- Fixed top cover of a hanging pan camera; the camera's weight, about 0.6 kg, passes through it.
- Datum: centre of its upper face; y rearward, mm.
- Above: a 40 wide metal stem with two M4 screws at x ±12, removed for service.
- Below: a chassis with three posts, 9 thick, at radius 54 and 30, 150 and 270°, cut to suit. 2.9 tapping screws enter them from above.
- A turning cone, 67 in radius, ends 18.5 below the datum.
- Two antennas stand at (±26, 51), each on a 6 mm threaded socket with a hexagon, 8 across flats and 1.5 high, and a nut below. A thin lead runs from each socket to a board on the chassis.
- Two plugs enter from the rear, between x −11 and 10, 5 to 18 below the datum.
- Visible; indoors. Quantity: 40 a year.

The lid combines a round shell, bosses, hexagon pockets and a cable notch. At forty a year, powder printing in nylon makes them all without a tool, and paint covers the grain.

The top is 4 mm thick because the weight runs across it, from two screws near the middle to three posts at 54 mm radius. The skirt carries nothing and is 2.5 mm. It ends 17 mm down, 1.5 mm above the turning cone, and has the cone's radius of 67 mm there, so the two outlines meet.

Under the stem two 10 mm bosses deepen the holes to 9 mm for brass M4 inserts, since threads cut in nylon would wear with repeated service.

Each antenna's hexagon sinks into a pocket 1.5 mm deep and cannot turn while its nut is tightened. At the rear a notch 28 mm wide and 13 mm high is open at the bottom, so the lid lifts off over these two plugged-in leads. The antennas' thin leads still tie it to the board, and need enough slack to be unplugged there as the lid is lifted.

The model, in build123d:

```python
"""Camera lid. The origin lies 136 mm below the centre of the upper face."""

import math
from build123d import *

PRINT_PLAY = 0.3
CONE = [(47, -37), (61.5, 60), (67, 117.5)]
SKIN = 2.5
LID_R, LID_Z0, LID_Z1, LID_T = 68, 119, 136, 4
CAP_SCREW_X = 12
ANTENNA = (26, 51)
CABLE_PORT_W = 28
ANTENNA_HEX = (8, 1.5)
POST_R = 54
POST_ANGLES = (30, 150, 270)
LEFT = (-1, 0, 0)
BEHIND = (0, 1, 0)
CUT = Mode.SUBTRACT


def level(z):
    return Plane.XY.offset(z)


def polar(r, angle):
    return r * math.cos(math.radians(angle)), r * math.sin(math.radians(angle))


def outline(corners):
    """A face through corners (u, v) or (u, v, radius)."""
    with BuildSketch() as sketch:
        Polygon(*[c[:2] for c in corners], align=None)
        for u, v, *radius in corners:
            if any(radius):
                fillet(sketch.vertices().sort_by_distance((u, v))[0], radius[0])
    face = sketch.face()
    return face if face.normal_at().Z > 0 else -face


def turned(corners, mode=Mode.ADD):
    """Revolves corners (r, z) about Z."""
    revolve(Plane.XZ * outline(corners), Axis.Z, mode=mode)


def pins(plane, spots, d, length, mode=Mode.ADD):
    with BuildSketch(plane) as sketch:
        with Locations(*spots):
            Circle(d / 2)
    extrude(sketch.sketch, length, mode=mode)


def holes(plane, spots, d, depth):
    pins(plane, spots, d, -depth, CUT)


def pads(plane, spots, size, length, radius=0, mode=Mode.ADD):
    with BuildSketch(plane) as sketch:
        with Locations(*spots):
            RectangleRounded(*size, radius) if radius else Rectangle(*size)
    extrude(sketch.sketch, length, mode=mode)


def hexagon(plane, flats, length, mode=Mode.ADD):
    with BuildSketch(plane) as sketch:
        RegularPolygon(flats / 2, 6, major_radius=False)
    extrude(sketch.sketch, length, mode=mode)


pair = lambda u, v=0: [(-u, v), (u, v)]
POSTS = [polar(POST_R, a) for a in POST_ANGLES]
REAR_FACE = lambda y: Plane((0, y, 0), LEFT, BEHIND)

ceiling = LID_Z1 - LID_T
with BuildPart() as lid:
    turned([(CONE[2][0], LID_Z0), (LID_R, LID_Z1, 4), (0, LID_Z1), (0, ceiling), (LID_R - SKIN, ceiling, 1.5), (CONE[2][0] - SKIN, LID_Z0)])
    pins(level(ceiling), pair(CAP_SCREW_X), 10, -5)
    top = level(LID_Z1)
    holes(top, pair(CAP_SCREW_X), 5, LID_T + 5)
    holes(top, POSTS, 3.2, LID_T)
    holes(top, pair(*ANTENNA), 6.4, LID_T)
    for spot in pair(*ANTENNA):
        hexagon(Plane((*spot, LID_Z1)), ANTENNA_HEX[0] + PRINT_PLAY, -ANTENNA_HEX[1], CUT)
    pads(REAR_FACE(LID_R), [(0, LID_Z0)], (CABLE_PORT_W, 2 * (ceiling - LID_Z0)), -8, 2, CUT)

result = lid.part
```
